At the end of each quadcopter arm, a flat guard plate has to be tied down to an arm that stands on edge. Please design the small block that joins them, 40 a year.

Datum: the guard's underside, on the axis of an upright M3 bolt that passes through the guard. The arm is 3 mm thick and 15 mm deep, and its top edge touches the guard. It comes from inboard and ends 6 mm short of the bolt's axis. It has a 3.2 mm cross hole 11 mm inboard of that axis and 7.5 mm down. The guard's edge is 10 mm outboard of the axis, and the block shouldn't stick out past it.

People pick the aircraft up here: 15 N upwards on the underside, at the bolt. Owners should need only one tool for the cross screw.

The block is PETG, printed solid on the face that meets the guard, so that face comes out flat. It is 22 mm long, 11 mm wide and as deep as the arm, 15 mm. It ends 5 mm outboard of the bolt, inside the guard's edge, with a chamfered lower corner.

A slot 3.5 mm wide takes the arm and stops 0.5 mm beyond its end. The cross screw's head passes right through one cheek and bears on the arm itself, which it draws against the other, solid cheek. The slot's play therefore lies on the head's side, and tightening doesn't bend a cheek. A hexagonal pocket in the solid cheek keeps the nut from turning.

The upright bolt's head is sunk 6 mm into the underside, so a hand lifting there meets plastic. That leaves 9 mm of block between head and guard to carry the clamping.

The model, in CadQuery:

```python
"""Tip block. Its origin is the top of the tip bolt's hole."""

from math import cos, pi, sin, sqrt
import cadquery as cq

PLAY = 0.5  # a printed hole or pocket is so much wider than what goes into it
M3 = 3
M3_PRINTED, HEAD_HOLE_D = M3 + PLAY, 6.2
NUT_AF = 5.5
NUT_H = 2.4
NUT_POCKET_AF = NUT_AF + 0.2  # holds an M3 nut, 6 across corners, against turning
LEAD_IN = 0.4
GUARD_T = 2
TIP_BOLT_AT = 372
ARM_T = 3
ARM_END = 366
ARM_TOP = -GUARD_T
ARM_BOTTOM = -17
FORK_GAP = ARM_T + PLAY
TIP_FROM, TIP_TO, TIP_W, TIP_CHAMFER = 355, 377, 11, 5
TIP_CROSS, TIP_HEAD_Z = (361, -9.5), -11  # cross screw and sunk bolt head


def fork_mouth(length):
    """Bevels the cheeks that take an arm, along Z at the block's back."""
    return (
        cq.Workplane("XY", origin=(back, PLAY / 2, 0))
        .polygon(4, FORK_GAP + 2 * LEAD_IN)
        .extrude(length / 2, both=True)
    )


back, front, depth = TIP_FROM - TIP_BOLT_AT, TIP_TO - TIP_BOLT_AT, ARM_TOP - ARM_BOTTOM
cross = (TIP_CROSS[0] - TIP_BOLT_AT, TIP_CROSS[1] - ARM_TOP)
block = (
    cq.Workplane("XZ")
    .polyline([(back, 0), (back, -depth), (front - TIP_CHAMFER, -depth), (front, TIP_CHAMFER - depth), (front, 0)])
    .close()
    .pushPoints([cross])
    .circle(M3_PRINTED / 2)
    .extrude(TIP_W / 2, both=True)
)
slot = cq.Workplane("XY", origin=(back, PLAY / 2, 0)).box(
    2 * (ARM_END - TIP_FROM + PLAY), FORK_GAP, 2 * depth
)
block = block.cut(slot).cut(fork_mouth(2 * depth))

# The nut sits in one cheek, and the screw's head passes through the other
nut_r = NUT_POCKET_AF / sqrt(3)
nut_corners = [(nut_r * cos(pi / 6 + i * pi / 3), nut_r * sin(pi / 6 + i * pi / 3)) for i in range(6)]
nut_pocket = (
    cq.Workplane("XZ", origin=(cross[0], -TIP_W / 2, cross[1]))
    .polyline(nut_corners)
    .close()
    .extrude(-NUT_H)
)
head_hole = cq.Workplane("XZ").pushPoints([cross]).circle(HEAD_HOLE_D / 2).extrude(-TIP_W / 2)
block = block.cut(nut_pocket).cut(head_hole)

result = (
    block.faces("<Z")
    .workplane(origin=(0, 0, -depth))
    .cboreHole(M3_PRINTED, HEAD_HOLE_D, TIP_HEAD_Z - ARM_BOTTOM)
)
```
